One seal is to close the whole lead exit of a motor against dust and water jets (IP55) and against oil mist. Datum: the flat pad on the motor, midway between two fixing screws; x across, y rearwards, z up.

A cap sits over the pad, 22 × 12.5 mm, with a snout 17.6 mm wide that runs back to y = 11.25. Spacers 3 mm across, at x = ±8.5, stop the cap 0.8 mm above the pad. Two leads, 6 mm across, leave through an opening in the snout's end, 14.8 mm wide, 7.6 mm high and 2.4 mm long, at x = ±3.5 and z = 4.7. Their cores, in bundles of up to 3.5 mm, turn down through two 5.3 mm holes in the pad at x = ±3.5, y = -1.05. The wall there is curved inside: across each hole it grows from 3.4 mm to 4.1 mm at the outer side. Its edges are sharp.

Before the cap is fitted, it is filled with resin from below, past the seal. Yearly need: 50,000.

Three leak paths meet here: under the cap, round the leads and at the wire holes. One moulding in oil-resistant NBR covers them all, with no joints between separate seals.

The flat follows the cap's outline and is 1 mm thick; the spacers let it be squeezed by 0.2 mm, a fifth. At the rear a block, 2.8 mm long, stands up, fills the snout's opening and reaches 0.4 mm past it into the cap. It is 15 mm wide at its foot, slightly more than the opening, and its sides lean by 1° so that it slides in. Its two bores are 5.6 mm, so they grip the 6 mm leads.

Two grommets, 5.3 mm across and 4.5 mm long, hang below the flat and line the holes, to keep the cores off the metal. At the outer side of each hole the wall is 4.1 mm thick, so 4 mm of rubber would leave its sharp edge standing 0.1 mm proud, where it can chafe a core that is pulled sideways. At 4.5 mm the rubber reaches 0.4 mm past that edge. Their bores are 3.6 mm.

A window of 9.6 × 5 mm lets the resin in, while air leaves by the grommets. The pad covers the window later.

The model, in FreeCAD:

```python
"""Gasket of the cap, which is called outlet here. Drawn as moulded: the cap squeezes the flat by a fifth, and the rubber of the bush, summed across the leads, by a fifth in height and just over a quarter in width."""

import math

import FreeCAD as App
import Part
from FreeCAD import Vector

PAD_Y = 30.2
WIRE_HOLE, WIRE_HOLE_Z = 5.3, 5.7
OUTLET_W, OUTLET_L, OUTLET_H, OUTLET_R, OUTLET_WALL = 22, 12.5, 9, 1.5, 1.4
OUTLET_Z = 0.5 + OUTLET_L / 2  # the cap's middle: this and WIRE_HOLE_Z count rearwards from a face 6.75 in front of the datum
OUTLET_SCREW_X = 8.5
GASKET_T, SQUEEZE, GROMMET_BORE, GROMMET_L = 1, 0.2, 3.6, 4.5  # the grommets outreach the wall, which is up to 4.1 thick at the holes
SNOUT_W, SNOUT_END = 17.6, OUTLET_L / 2 + 5  # behind the outlet, it holds the ends of both jackets in resin
BUSH_W, BUSH_L, BUSH_BORE = 14.8, 2.8, 5.6
POUR_WINDOW, POUR_WINDOW_Y = (9.6, 5), 5.1
SLEEVE_D = 3
LEAD_X = 3.5
LEAD_Y = 34.9
ROOM_H = OUTLET_H - OUTLET_WALL


def rounded_plate(width, length, radius, y_min):
    """Plate as thick as the flat, centred in x, with its upright edges rounded."""
    plate = Part.makeBox(width, length, GASKET_T, Vector(-width / 2, y_min, 0))
    upright = [e for e in plate.Edges if abs(e.CenterOfMass.z - GASKET_T / 2) < 1e-6]
    return plate.makeFillet(radius, upright)


def outlet_outline():
    outlet = rounded_plate(OUTLET_W, OUTLET_L, OUTLET_R, -OUTLET_L / 2)
    snout = rounded_plate(SNOUT_W, SNOUT_END, OUTLET_R - 0.2, 0)
    return outlet.fuse(snout).removeSplitter()


gasket = outlet_outline()
for x in (-OUTLET_SCREW_X, OUTLET_SCREW_X):
    gasket = gasket.cut(Part.makeCylinder(SLEEVE_D / 2, GASKET_T + 2, Vector(x, 0, -1)))
# the resin goes in here, and the air leaves by the grommets
gasket = gasket.cut(rounded_plate(*POUR_WINDOW, 1, POUR_WINDOW_Y - POUR_WINDOW[1] / 2))

for x in (-LEAD_X, LEAD_X):  # grommets line the holes in the pad
    base = Vector(x, WIRE_HOLE_Z - OUTLET_Z, -GROMMET_L)
    gasket = gasket.fuse(Part.makeCylinder(WIRE_HOLE / 2, GROMMET_L, base))
    gasket = gasket.cut(Part.makeCylinder(GROMMET_BORE / 2, GROMMET_L + GASKET_T, base))

# the bush stands on the flat, and its sides lean in by a degree from the flat's underside up
top = ROOM_H + GASKET_T
half_foot = (BUSH_W + SQUEEZE) / 2 - GASKET_T / math.tan(math.radians(89))
half_top = (BUSH_W + SQUEEZE) / 2 - top / math.tan(math.radians(89))
profile = Part.makePolygon([
    Vector(-half_foot, SNOUT_END, GASKET_T),
    Vector(half_foot, SNOUT_END, GASKET_T),
    Vector(half_top, SNOUT_END, top),
    Vector(-half_top, SNOUT_END, top),
    Vector(-half_foot, SNOUT_END, GASKET_T),
])
bush = Part.Face(profile).extrude(Vector(0, -BUSH_L, 0))
for x in (-LEAD_X, LEAD_X):
    bush = bush.cut(Part.makeCylinder(BUSH_BORE / 2, BUSH_L + 2, Vector(x, SNOUT_END + 1, LEAD_Y - PAD_Y), Vector(0, -1, 0)))

result = gasket.fuse(bush).removeSplitter()
Part.show(result)
```
